- Job: the side plate of a rocker that joins a drive wheel and a castor under a floor robot. 240 a year, for left and right.
- Datum: pivot axis, 112 mm above the floor, and the face that the wheel's reducer seats on.
- Pivot tube: 45 mm outside, on the datum axis.
- Reducer: axis 105 ahead and 32 below; pilot 72, flange 100, six M5 screws on 88 that enter from the datum face.
- Tyre: 160 across, starts 22 outboard of the datum face.
- Castor pad: 80 long, 10 thick, on the outboard side; centre 185 behind, underside 12 below the pivot. The castor's axis is 57 outboard.
- Stops: two rubber buffers, 20 across, 90 ahead and behind, 43 above the pivot, 7.5 outboard. Each side needs 10 of travel.
- Ground clearance: at least 20.
- Loads: 3 kN at the pivot, 2 kN at the wheel, 1 kN at the castor with its wheel swung back, 25 behind its axis.

Everything lies in one plane, so a flat plate does it: 15 mm S235, laser-cut, weldable to tube and pad. It leaves 7 mm to the tyre.

The tail is 45 high. Where it starts to deepen, 65 behind the pivot, the castor bends it most with its wheel swung back: 1,000 × 145 / (15 × 45² / 6) = 29 MPa. The castor also twists it, because its axis lies outboard; that is why I don't go thinner.

The top edge is straight, 33 above the pivot, so both buffers meet it after 10 mm. The belly follows the reducer at 55 from its axis and stays 25 off the floor.

Only the 72 pilot is bored after cutting, since it centres the reducer; the six M5 holes are drilled 4.2 and tapped, as a laser can't cut so small a hole cleanly through 15 mm. The 45.3 hole slips over the pivot tube for welding. All holes go through and the pilot has a lead-in on both faces, so one part serves left and right.

The part in OpenSCAD (millimetres):

```openscad
// Rocker cheek. Drawn about the pivot, with the wheel toward +x.

$fn = 180;

EDGE_BREAK = 0.3;  // sheets too large to tumble: the outline is brushed off on both faces before coating
WHEEL_D = 160;
AXLE_Y = 35;
AXLE_Z = WHEEL_D / 2;
CASTOR_Y = 255;
CASTOR_H = 100;
PIVOT_Y = -70;
PIVOT_Z = 112;
BOSS_D = 45;
CHEEK_T = 15;
ROCKER_TOP = 33;
CHEEK_R = 55;
PAD_W = 80;
REDUCER_PILOT = 72;
REDUCER_PCD = 88;
LEAD_IN = 0.5;
eps = 0.01;

axle = [AXLE_Y - PIVOT_Y, AXLE_Z - PIVOT_Z];
tail = -CASTOR_Y - PIVOT_Y - PAD_W / 2 - 6;
sole = CASTOR_H - PIVOT_Z;
nose = axle[0] + CHEEK_R;
belly = axle[1] - CHEEK_R;

function unit(v) = v / norm(v);

// The arc at corner p between its neighbours a and b, moved inward by inset.
function corner(a, p, b, r, inset) =
    let (
        u = unit(p - a),
        v = unit(b - p),
        side = sign(cross(u, v)),
        turn = acos(u * v),
        centre = p + unit(v - u) * r / cos(turn / 2),
        start = atan2(u[1], u[0]) - 90,
        steps = ceil($fn * turn / 360)
    )
    [for (k = [0 : steps])
        let (t = start + side * turn * k / steps)
        centre + (side * r - inset) * [cos(t), sin(t)]];

// A counterclockwise outline with a radius at each corner.
function rounded(points, radii, inset = 0) =
    let (n = len(points))
    [for (i = [0 : n - 1])
        each corner(points[(i + n - 1) % n], points[i], points[(i + 1) % n], radii[i], inset)];

// A sheet with its outline bevelled on both faces.
module sheet(points, radii, t, size = EDGE_BREAK) {
    layers = [[0, size], [size, 0], [t - size, 0], [t, size]];  // height, inset
    n = len(rounded(points, radii));
    polyhedron(
        points = [for (l = layers) for (p = rounded(points, radii, l[1])) [p[0], p[1], l[0]]],
        faces = concat(
            [[for (i = [0 : n - 1]) i]],
            [[for (i = [n - 1 : -1 : 0]) 3 * n + i]],
            [for (k = [0 : 2]) for (i = [0 : n - 1])
                [k * n + i, (k + 1) * n + i, (k + 1) * n + (i + 1) % n]],
            [for (k = [0 : 2]) for (i = [0 : n - 1])
                [k * n + i, (k + 1) * n + (i + 1) % n, k * n + (i + 1) % n]]
        ),
        convexity = 4
    );
}

// A hole through the sheet.
module drill(d, t) {
    translate([0, 0, -eps])
        cylinder(d = d, h = t + 2 * eps);
}

// A 90 degree cone from the diameter top at z = 0 down to the hole d.
module countersink(d, top) {
    depth = (top - d) / 2;
    translate([0, 0, -depth - eps])
        cylinder(r1 = d / 2 - eps, r2 = top / 2 + eps, h = depth + 2 * eps);
}

// Fitting bore with a lead-in at both faces.
module bore(d, t) {
    drill(d, t);
    translate([0, 0, t])
        countersink(d, d + 2 * LEAD_IN);
    mirror([0, 0, 1])
        countersink(d, d + 2 * LEAD_IN);
}

// The places of a bolt circle.
module ring(pcd, count) {
    for (k = [0 : count - 1])
        rotate([0, 0, 360 * k / count])
            translate([pcd / 2, 0, 0])
                children();
}

module cheek() {
    difference() {
        sheet(
            [[tail, sole], [-65, sole], [axle[0] - 20, belly], [nose, belly], [nose, ROCKER_TOP], [tail, ROCKER_TOP]],
            [4, 40, 50, 50, 40, 10],
            CHEEK_T
        );
        drill(BOSS_D + 0.3, CHEEK_T);
        translate([axle[0], axle[1], 0]) {
            bore(REDUCER_PILOT, CHEEK_T);
            ring(REDUCER_PCD, 6)
                drill(5, CHEEK_T);
        }
    }
}

cheek();
```
